- Joins a levelling caster to a cabinet's corner, at the rear left and front right; 120 pieces a year.
- Datum: the caster's swivel axis, seen from above at the rear left, x to the right and y to the rear.
- Below: the caster's M12 stem, 11.5 long, and its flat bearing face, 60 in diameter, which must lie flush.
- Above: the post's end has M8 threads at (-23, 21) and (17, 21), 14 deep. A rail takes an M8 slot nut at (-23, -29).
- The post's underside partly covers the stem, which must not touch it.
- The cabinet's outer faces are at x = -43 and y = 41; nothing may stand out past them.
- Load: 143 kg on one caster, with knocks in rolling over sills.

The stem's axis misses both threads in the post, so a plate has to carry the load sideways. I cut it by laser from 12 mm S235. The thickness gives the M12 stem its full 11.5 of thread and still keeps it 0.5 below the post.

The outline is 80 x 100, which takes in all three screws and stays 3 inside the cabinet's faces. Its corners are rounded by 4.

The screws stand 27 to 37 from the axis, so all three heads, 18 wide, would reach under the caster's bearing face, which extends to 30. All three holes are therefore countersunk, with the heads 2 below the surface. An M8 x 20 then enters the post by 10.

The third screw, in the rail, stands 50 from the line of the other two, which helps the plate to resist tilting when a wheel hits a sill.

The part in CadQuery (millimetres):

```python
"""Mirrored caster plate."""

import cadquery as cq

PROFILE = 40
PROFILE_R = 4
HALF = PROFILE / 2
WIDTH_RAIL, DEPTH_RAIL = 826, 706
FRAME_X, FRAME_Y = WIDTH_RAIL / 2 + 2 * PROFILE, DEPTH_RAIL / 2 + PROFILE
CASTER_X = 450
CASTER_Y = 352
CASTER_PLATE, CASTER_PLATE_T, CASTER_PLATE_BACK, CASTER_SINK = 80, 12, 3, 2
CASTER_SCREWS = [(FRAME_X - HALF, FRAME_Y - HALF), (FRAME_X - 3 * HALF, FRAME_Y - HALF), (FRAME_X - HALF, FRAME_Y - 3.5 * HALF)]
CLEAR = {2.5: 2.9, 3: 3.4, 4: 4.5, 5: 5.5, 6: 6.6, 8: 9}  # clearance holes, ISO 273
SUNK_HEAD = 2.24  # ISO 10642: head over thread

CASTER_PLATE_HOLES = [(x - CASTER_X, y - CASTER_Y) for x, y in CASTER_SCREWS]
CASTER_PLATE_SIZE = (CASTER_PLATE, CASTER_PLATE + HALF)
CASTER_PLATE_AT = (FRAME_X - CASTER_PLATE_BACK - CASTER_PLATE / 2 - CASTER_X, FRAME_Y - CASTER_PLATE_BACK - CASTER_PLATE_SIZE[1] / 2 - CASTER_Y)


def make_caster_plate(plane):
    """Lies about the caster's swivel axis, which is tapped M12."""
    return (
        cq.Workplane(plane)
        .pushPoints([CASTER_PLATE_AT])
        .rect(*CASTER_PLATE_SIZE)
        .extrude(-CASTER_PLATE_T)
        .edges("|Z")
        .fillet(PROFILE_R)
        .pushPoints([(0, 0)])
        .hole(12)
        .pushPoints(CASTER_PLATE_HOLES)
        .cskHole(CLEAR[8], SUNK_HEAD * 8 + 2 * CASTER_SINK, 90)
    )


# seen from below, so that x is mirrored and the screw heads sink into the underside
result = make_caster_plate(cq.Plane(origin=(0, 0, 0), xDir=(-1, 0, 0), normal=(0, 0, -1)))
```
